A palletizing robot's forearm swings about an elbow axis between two link arms, and needs a weight behind the elbow to relieve its motor. Datum: the elbow axis, with x forward along the forearm, y to the left from the robot's middle, z up.

- Moment about the elbow with the forearm level: at least 1.2 kN m.
- It bolts to the right face of a lug on the forearm, at y = -76. The lug reaches out to 290 mm from the axis. Three M20 threads lie at 248 mm radius, at 172.5°, 190° and 207.5° from +x toward +z.
- The forearm's elbow drum has a radius of 205 mm.
- The arms' inner walls are at y = ±206. A stop pin on the left arm sweeps everything within 400 mm of the axis at y above 55. A cross tie limits the radius to 820 mm.
- Indoors, dust and water jets. 300 a year.

The moment has to come from a narrow space between the arms, so density and distance matter most. Cast steel is about a tenth heavier than iron in the same room, and a solid sand casting gives the shape in one piece.

The mass sits in a block 380 mm wide, which leaves 16 mm to each arm. It begins about 550 mm behind the elbow, well beyond the stop pin. With its neck it weighs about 235 kg and gives about 1.3 kN m.

The neck runs forward on the right side only, with its left face at about y = -50 or further right, so the pin passes it freely. At the lug it is cut back to a milled face at y = -76. The three screws sit in counterbores that leave 42 mm of steel under their heads. The drum is cleared by about 10 mm. Sides draft away from a parting at y = -95, and an eye of about 78 mm goes through the neck.

The model, in CadQuery:

```python
"""Counterweight."""

import math
import cadquery as cq

DRAFT, STOCK = 1.5, 3
CLEARANCE = {3: 3.4, 4: 4.5, 5: 5.5, 6: 6.6, 8: 9, 10: 11, 12: 13.5, 16: 17.5, 20: 22, 24: 26}
ELBOW_R = 205
WEIGHT_R, WEIGHT_ANGLES, WEIGHT_JOINT, WEIGHT_LUG = 248, (172.5, 190, 207.5), -76, (290, -24)  # screw circle; joint face; the lug's radius and left face
WEIGHT_PARTING, WEIGHT_HALF, WEIGHT_HOLE, WEIGHT_HOLE_D = -95, 190, (-358, -40), 80
WEIGHT_BLOCK = [(-552, -142, 8), (-556, 292, 10), (-676, 292, 36), (-728, 110, 700), (-722, -100, 40)]
WEIGHT_NECK = [(-150, -160, 0), (-150, 58, 0), (-400, 58, 500), (-540, 96, 60), (-556, 190, 0), (-640, 190, 0), (-640, -110, 0), (-546, -142, 200), (-400, -160, 600)]
WEIGHT_PLAN = [(-140, -140, 0), (-440, -120, 220), (-552, -180, 0), (-700, -180, 0), (-700, 150, 0), (-564, 150, 0), (-556, -70, 34), (-420, -48, 300), (-140, -50, 0)]
LEAN = math.tan(math.radians(DRAFT))


def polar(radius, angle, centre=(0, 0)):
    return centre[0] + radius * math.cos(math.radians(angle)), centre[1] + radius * math.sin(math.radians(angle))


def side(y):
    """The plane across the robot at y, drawn on in x and z; its normal points to the right."""
    return cq.Workplane("XZ", origin=(0, y, 0))


def level(z):
    return cq.Workplane("XY", origin=(0, 0, z))


def outline(plane, corners, inset=0):
    """A wire through corners (x, y, radius); an inset moves a counterclockwise one inward."""
    points = [cq.Vector(x, y) for x, y, _ in corners]
    ways = [(b - a).normalized() for a, b in zip(points, points[1:] + points[:1])]
    spans = []
    for k, (p, way) in enumerate(zip(points, ways)):
        last, radius = ways[k - 1], corners[k][2]
        turn = math.atan2(last.cross(way).z, last.dot(way))
        p = p + (way - last) * (inset / math.sin(turn))
        if radius:
            radius -= math.copysign(inset, turn)
        half = abs(turn) / 2
        back = radius * math.tan(half)
        middle = p + (way - last).normalized() * (radius / math.cos(half) - radius)
        spans.append((p - last * back, middle, p + way * back, radius))
    wire = plane.moveTo(spans[-1][2].x, spans[-1][2].y)
    for start, middle, end, radius in spans:
        wire = wire.lineTo(start.x, start.y)
        if radius:
            wire = wire.threePointArc((middle.x, middle.y), (end.x, end.y))
    return wire.close()


def drafted(corners, draft):
    """The outline raised both ways from the parting, tapering as it goes."""
    lean = math.tan(math.radians(draft))
    wires = [outline(side(y), corners, abs(y - WEIGHT_PARTING) * lean).val() for y in (-WEIGHT_HALF, WEIGHT_PARTING, WEIGHT_HALF)]
    return cq.Workplane(obj=cq.Solid.makeLoft(wires, True))


def spun(profile, centre=(0, 0)):
    """A solid of revolution from corners (radius, y), along y through centre (x, z)."""
    return cq.Workplane("XY").polyline(profile).close().revolve(360, (0, 0, 0), (0, 1, 0)).translate((centre[0], 0, centre[1]))


def barrel_y(centre, r, y0, y1, parting, grow=-1):
    """A drum along y that tapers away from the parting; with grow = 1 it widens, as a cored hole does."""
    return spun([(0, y0), (r + grow * (parting - y0) * LEAN * 0.7, y0), (r, parting), (r + grow * (y1 - parting) * LEAN * 0.7, y1), (0, y1)], centre)


WEIGHT_SCREWS = [polar(WEIGHT_R, a) for a in WEIGHT_ANGLES]
WEIGHT_SEAT_Y = -118


def counterweight_casting():
    p = WEIGHT_PARTING
    neck = drafted(WEIGHT_NECK, draft=1).intersect(outline(level(-250), WEIGHT_PLAN).extrude(500))
    lug_r, lug_y = WEIGHT_LUG[0] + 5, WEIGHT_JOINT + STOCK
    lug = spun([(0, lug_y), (lug_r, lug_y), (lug_r + 200 * LEAN, lug_y + 200), (0, lug_y + 200)])
    return (
        drafted(WEIGHT_BLOCK, draft=1.2)
        .faces("<Y or >Y").edges().fillet(6)
        .union(neck)
        .cut(barrel_y((0, 0), ELBOW_R + 10, -220, 220, p, 1))
        .cut(lug)
        .cut(barrel_y(WEIGHT_HOLE, WEIGHT_HOLE_D / 2 - 1, -220, 220, p, 1))
    )


# joint face
joint = side(WEIGHT_JOINT).circle(WEIGHT_LUG[0] + 4).extrude(-(STOCK + 1))
weight = counterweight_casting().cut(joint)

# screw holes
weight = (
    weight.copyWorkplane(side(WEIGHT_SEAT_Y - 30))
    .pushPoints(WEIGHT_SCREWS)
    .cboreHole(CLEARANCE[20], 40, 30, depth=30 + 44)
)

result = weight
```
